Box for a fireplace insert's blower, in front of the firebox. In mm from centreline (right is +), firebox front and hearth.

- Above: a fixed shelf, 111 up and 149 deep. Its bar, 430 wide and 6 thick, hangs to 81 up.
- Base feet start at ±291. An air knob works beside the right end.
- Two 12 mm square lugs, outer faces at ±287.8, 39 up, tapped M4 sideways 9 ahead.
- Spring catches beside ±201, 16 wide, 24 up, pull on an edge at ±213.4.
- Blower, 245 m³/h: outlets ±45 to 165, 10 to 40 up; M4 screws at ±178, 16 and 53 up.
- Thermal switch, 25.4 across, at −252, 85 up, studs 39.7 apart; touches the firebox. Earth screw at −245, 40 up.
- Inlet cover, 558 wide, from 22 to 105 up, on M4 standoffs 10 long at ±205, 45 and 82 up.
- Left end: M16 cord gland, M12 fuse, M10 speed control.
- Live parts only with a tool.
- 2,000 a year.

The shelf can serve as lid, so the box is an open tray of 1 mm DC01 steel, 578 mm long, 129 deep and 105 high. It clears the feet by 2 mm and the shelf by 3. Laser and brake suit the volume; the corners are TIG welded, and the earth studs' seats stay free of paint.

Air enters by three windows of 110 × 50 mm behind the cover, 16,500 mm² in all, and by eight louvres in the right end. At 245 m³/h that is about 4 m/s. The way in round the cover is narrower: 10 mm at its foot and ends and 6 mm under the shelf make about 10,600 mm². With the louvres' 2,400 mm², the air goes at about 5 m/s there.

The rear wall is cut out for the outlets and the switch, and for catches, lugs, shelf bar and earth screw, over which the box goes straight back. The catches pull on their windows' outer edges. At each end a slot, 4.5 × 6.5 mm and upright, takes the lug's screw with play in height. These two screws keep the live parts shut in.

The right end also has a spare cord hole, and three holes of falling size that mark the air knob's way. The spare hole is 16.2 mm round, as at the left end; a slot of 14 × 16 mm would be 2 mm too narrow for the M16 gland. Open, it would let a finger in, so an M16 blind plug, held by a nut inside the box, shuts it while unused.

The part in CadQuery (millimetres):

```python
"""Blower housing. A tray with welded corners. The ash lip is its lid, and a screw at each end keeps it there."""

import cadquery as cq

SIDES = (-1, 1)
SHEET = 1
SEAM = 0.2
FLANGE = 20
DUCT_X = 201
LIP_Z = 111
BAR_X = 215
BAR_H = 30
HOUSING_X, HOUSING_D, HOUSING_Z = 289, 129, (3, 108)
LOUVRES, LOUVRE, LOUVRE_PITCH, LOUVRE_AT = 8, (76, 4), 8, (-74, 67)
AIR_MARKS, AIR_MARK_Z = ((-26, 8), (-17, 5), (-10, 3)), 73
CORD_AT, HOUSING_SCREW = (-65, 20), (-9, 39)
HOUSING_LUG = 12
COVER_Z = (22, 105)
VENTS = 3
VENT = (110, 50)
VENT_PITCH = 125
COVER_STUDS = [(s * 205, z) for s in SIDES for z in (45, 82)]
FAN_X = (45, 165)
OUTLET_Z = (10, 40)
FAN_SCREWS = [(s * 178, z) for s in SIDES for z in (16, 53)]
CATCH_W = 16
CATCH_Z = 24
CATCH_EDGE = 12.4
SPEED_AT, FUSE_AT, SWITCH_AT, SWITCH_D, SWITCH_STUDS = (-90, 60), (-45, 60), (-252, 85), 25.4, 39.7
EARTH_AT, BOND_AT = ((-235, -35), (-215, -35)), (-245, 40)


def folded(plane, start, end, t, left, right, low, high):
    """A sheet bent to a U, from start to end across the plane. The inside radius is t."""
    return (
        cq.Workplane(plane)
        .workplane(offset=start)
        .moveTo(left, high)
        .lineTo(left, low + 2 * t)
        .tangentArcPoint((2 * t, -2 * t))
        .lineTo(right - 2 * t, low)
        .tangentArcPoint((2 * t, 2 * t))
        .lineTo(right, high)
        .lineTo(right - t, high)
        .lineTo(right - t, low + 2 * t)
        .tangentArcPoint((-t, -t))
        .lineTo(left + 2 * t, low + t)
        .tangentArcPoint((-t, t))
        .lineTo(left + t, high)
        .close()
        .extrude(end - start)
    )


(low, high), flat = HOUSING_Z, HOUSING_X - 2 * SHEET
wall_z, wall_h = (low + 4 * SHEET + high) / 2, high - low - 4 * SHEET

housing = folded("YZ", -flat, flat, SHEET, -HOUSING_D, 0, low, high).union(
    folded("XZ", 2 * SHEET, HOUSING_D - 2 * SHEET, SHEET, -HOUSING_X, HOUSING_X, low, high)
)
for offset in (0, HOUSING_D - SHEET):
    housing = housing.union(
        cq.Workplane("XZ").workplane(offset=offset).center(0, wall_z).rect(2 * HOUSING_X, wall_h).extrude(SHEET)
    )
for offset in (-HOUSING_X, HOUSING_X - SHEET):
    housing = housing.union(
        cq.Workplane("YZ")
        .workplane(offset=offset)
        .center(-HOUSING_D / 2, wall_z)
        .rect(HOUSING_D - 2 * (SHEET + SEAM), wall_h)
        .extrude(SHEET)
    )

# louvres, air marks and the spare cord hole, which a blind plug shuts while unused
right = cq.Workplane("YZ", origin=(HOUSING_X - SHEET, 0, 0))
housing = housing.cut(
    right.center(*LOUVRE_AT).rarray(1, LOUVRE_PITCH, 1, LOUVRES).slot2D(*LOUVRE).extrude(SHEET)
)
for y, d in AIR_MARKS:
    housing = housing.cut(right.moveTo(y, AIR_MARK_Z).circle(d / 2).extrude(SHEET))
housing = housing.cut(right.moveTo(*CORD_AT).circle(16.2 / 2).extrude(SHEET))

# cord, fuse and speed control
left = cq.Workplane("YZ", origin=(-HOUSING_X, 0, 0))
for at, d in ((CORD_AT, 16.2), (FUSE_AT, 12.2), (SPEED_AT, 10.2)):
    housing = housing.cut(left.moveTo(*at).circle(d / 2).extrude(SHEET))

# inlets behind the cover
back = cq.Workplane("XZ", origin=(0, SHEET - HOUSING_D, 0))
housing = housing.cut(
    back.center(0, sum(COVER_Z) / 2)
    .rarray(VENT_PITCH, 1, VENTS, 1)
    .rect(*VENT)
    .extrude(SHEET)
    .edges("|Y")
    .fillet(3)
).cut(back.pushPoints(COVER_STUDS).circle(4.5 / 2).extrude(SHEET))

# outlets, and windows for catches, lugs, lip bar, thermal switch and the firebox's earth
front = cq.Workplane("XZ")
outlets = (
    front.pushPoints([(s * sum(FAN_X) / 2, sum(OUTLET_Z) / 2) for s in SIDES])
    .rect(FAN_X[1] - FAN_X[0], OUTLET_Z[1] - OUTLET_Z[0])
    .extrude(SHEET)
    .edges("|Y")
    .fillet(1)
)
catches = (
    front.pushPoints([(s * (DUCT_X + CATCH_EDGE / 2), CATCH_Z) for s in SIDES])
    .rect(CATCH_EDGE, CATCH_W + 4)
    .extrude(SHEET)
)
lugs = (
    front.pushPoints([(s * HOUSING_X, HOUSING_SCREW[1]) for s in SIDES])
    .rect(2 * FLANGE, 2 * HOUSING_LUG)
    .extrude(SHEET)
    .edges("|Y")
    .fillet(2)
)
bond = front.moveTo(*BOND_AT).slot2D(44, 22, 90).extrude(SHEET)
bar = front.moveTo(0, LIP_Z).rect(2 * BAR_X + 14, 2 * BAR_H + 4).extrude(SHEET).edges("|Y").fillet(2)
fan_screws = front.pushPoints(FAN_SCREWS).circle(4.5 / 2).extrude(SHEET)
switch = front.moveTo(*SWITCH_AT).circle(SWITCH_D / 2 + 0.3).extrude(SHEET)
switch_studs = (
    front.pushPoints([(SWITCH_AT[0] + s * SWITCH_STUDS / 2, SWITCH_AT[1]) for s in SIDES])
    .circle(2)
    .extrude(SHEET)
)
for window in (outlets, catches, lugs, bond, bar, fan_screws, switch, switch_studs):
    housing = housing.cut(window)

housing = housing.cut(cq.Workplane("XY").pushPoints(EARTH_AT).circle(2).extrude(high))
housing = housing.cut(
    cq.Workplane("YZ").moveTo(*HOUSING_SCREW).slot2D(6.5, 4.5, 90).extrude(HOUSING_X, both=True)
)

result = housing
```
